- Closes a vent port in the aluminium base of a vacuum pump. The customer takes it out to fit a vent valve.
- Port: M8 x 1.25 thread, from 1.15 to 9 mm below the port's face, with an open room behind.
- Seal: an O-ring, 8.5 mm bore and 1.5 mm cord, in a recess 11.7 mm across and 1.15 mm deep at the port's mouth.
- The face lies in a notch 17 mm wide, whose round end is centred on the port. Tools reach the plug from straight ahead.
- Inside: air, nitrogen or helium at 3 mbar, with traces of solvent. Outside: room air, with the base at up to 60 °C.
- Each pump has two such ports, so 4,000 plugs a year.

Air pushes this plug inward with only 0.1 × π/4 × 11.5² = 10 N, so the seal and the tool decide its shape.

The head is 14.3 mm across its flats and covers the 11.7 mm recess by 1.3 mm all round. It bears on metal there, and the recess sets the O-ring's squeeze. Across the corners it measures 16.5 mm and turns freely in the 17 mm notch.

Beside the flats only 1.4 mm remains, too little for a spanner's jaws. A socket for a 4 mm key, 2.5 mm deep, turns the plug from the front. Its 4.1 mm pilot hole goes 0.7 mm deeper, which gives the broach's chips a place, and ends where the solid stem begins, so nothing can leak through.

I turn it from 9/16 inch hexagon bar in 304 stainless, which stands the solvent, and passivate it. The M8 stem is 10 mm long and uses the port's full thread. Its first millimetre under the head is plain.

The model, in build123d:

```python
"""Vent plug."""

from build123d import *

UP = (Align.CENTER, Align.CENTER, Align.MIN)
PITCH = {3: 0.5, 4: 0.7, 5: 0.8, 6: 1, 8: 1.25, 16: 1}
PLUG_L, PLUG_HEAD_H, VENT_KEY, VENT_KEY_DEPTH, VENT_PILOT = 10, 3.2, 4, 2.5, 4.1
VENT_HEX = 25.4 * 9 / 16


def turned(section):
    with BuildPart() as body:
        with BuildSketch(Plane.XZ):
            Polygon(*section, align=None)
        revolve(axis=Axis.Z)
    return body.part


def threaded_stem(d, length):
    """Half section of a thread below z = 0, from its tip to its head."""
    root = d / 2 - 0.72 * PITCH[d]
    return [(root, -length), (d / 2, d / 2 - root - length), (d / 2, 0)]


with BuildPart() as plug:
    add(turned([(0, -PLUG_L), *threaded_stem(8, PLUG_L), (0, 0)]))
    with BuildSketch():
        RegularPolygon(VENT_HEX / 2, 6, major_radius=False)
    extrude(amount=PLUG_HEAD_H)
    with BuildSketch(Plane.XY.offset(PLUG_HEAD_H)):
        RegularPolygon(VENT_KEY / 2, 6, major_radius=False)
    extrude(amount=-VENT_KEY_DEPTH, mode=Mode.SUBTRACT)
    Cylinder(VENT_PILOT / 2, PLUG_HEAD_H, align=UP, mode=Mode.SUBTRACT)

result = plug.part
```
